- Top plate of a prober's stage. It holds 300 mm wafers by vacuum, and serves bare as the common electrode that a whole array of probe tips lands on.
- Datum: centre of its underside, z up.
- Below: a ceramic insulator 300 mm across, with four holes for M6 screws at radius 135, 45° off the x and y axes. The screws also pass a steel base under it, and their heads bear 32.1 mm below the datum.
- Tips hang at z 48 and must be met after 18 mm of lift. They press with up to 9.81 kN on a 100 mm square.
- Tip heights are read to 1 µm, and contact resistance is measured through this plate.
- Three 4 mm lift pins at radius 30 pass through it, evenly spaced, one of them on the +y axis.
- A vacuum hose arrives from the right, a measuring lead from the left.
- Neighbouring optics leave a radius of 160 mm.
- It rides on a moving stage, so weight counts. Clean room air, 20 to 23 °C.
- Yearly need: 20.

As an electrode the plate needs a flat face that doesn't oxidise; as a wafer chuck it needs vacuum. Both are in one turned disc of 6061, 305 mm across, which leaves 2.5 mm round a wafer. It weighs 2.19 dm³ × 2.7 = 5.9 kg; steel would be 17 kg.

Tips at 48 mm less 18 mm of lift fix the thickness at 30 mm. The pressure is only 9,810 / 100² = 0.98 MPa, and the insulator supports nearly the whole underside.

- Five grooves, 1.5 mm wide and 0.6 deep, lie at radii 45 to 140. The innermost leaves 12 mm of land to the pin holes, which are open to air. Probe tips over a groove or hole need a further touch, with the chuck moved aside.
- One gun-drilled gallery, 8 mm down, feeds all five through 1.2 mm holes.
- Small flats at left and right seat the lead and the hose fitting. They stop 2 mm below the top, so the face stays round.
- The screws enter from below and leave the face unbroken.

The top is lapped, then plated with nickel and 1 µm of gold, for low and steady contact resistance.

CAD program (OpenSCAD, mm):

```openscad
// Chuck.

$fn = 96;
eps = 0.01;

WASHER_T = 1.6;
CHUCK_BASE_Z = -28.5;  // from the underside of the chuck
CHUCK_D = 305;  // wafer chuck 300
CHUCK_TOP = 30;
PIN_R = 30;
VACUUM_GROOVES = [45, 70, 95, 120, 140];
GALLERY_Z = CHUCK_TOP - 8;
CHUCK_FLAT = 151;

module ring(radius, count, start = 0) {
    for (k = [0 : count - 1])
        rotate(start + 360 * k / count) translate([radius, 0, 0]) children();
}

// Thread that goes two pitches past the screw, and the core drill three more.
// Starts at the face at z = 0; grip is what the screw passes before the thread.
module tap(m, pitch, length, grip = 0) {
    translate([0, 0, -eps]) {
        cylinder(d = m, h = length - grip + 2 * pitch + eps);
        cylinder(d = m - pitch, h = length - grip + 5 * pitch + eps);
    }
}

module chuck_disc(d, h, pin_hole) {
    difference() {
        rotate_extrude($fn = 360)
            polygon([[0, 0], [d / 2 - 0.5, 0], [d / 2, 0.5], [d / 2, h - 0.5], [d / 2 - 0.5, h], [0, h]]);
        ring(PIN_R, 3, 90)
            translate([0, 0, -eps]) cylinder(d = pin_hole, h = h + 2 * eps);
    }
}

module vacuum_channels() {
    for (r = VACUUM_GROOVES) {
        rotate_extrude($fn = 360)
            translate([r - 0.75, CHUCK_TOP - 0.6]) square([1.5, 0.6 + eps]);
        translate([r, 0, GALLERY_Z])
            cylinder(d = 1.2, h = CHUCK_TOP - GALLERY_Z + eps);
    }
    // gallery, with a wider mouth for the fitting
    translate([0, 0, GALLERY_Z]) rotate([0, 90, 0]) {
        translate([0, 0, VACUUM_GROOVES[0] - 4])
            cylinder(d = 4.2, h = CHUCK_FLAT - VACUUM_GROOVES[0] + 4 + eps);
        translate([0, 0, CHUCK_FLAT - 8])
            cylinder(d = 5, h = 8 + eps);
    }
}

difference() {
    chuck_disc(CHUCK_D, CHUCK_TOP, 4.2);
    vacuum_channels();

    // flats for the vacuum fitting and the return lead
    for (a = [0, 180])
        rotate(a) translate([CHUCK_FLAT, -30, -eps])
            cube([CHUCK_D - CHUCK_FLAT, 60, CHUCK_TOP - 2 + eps]);

    // chuck screws, M6x40 from below
    ring(135, 4, 45)
        tap(6, 1, 40, grip = 2 + WASHER_T - CHUCK_BASE_Z);

    // return screw, M4x8
    translate([-CHUCK_FLAT, 0, 12]) rotate([0, 90, 0])
        tap(4, 0.7, 8);
}
```
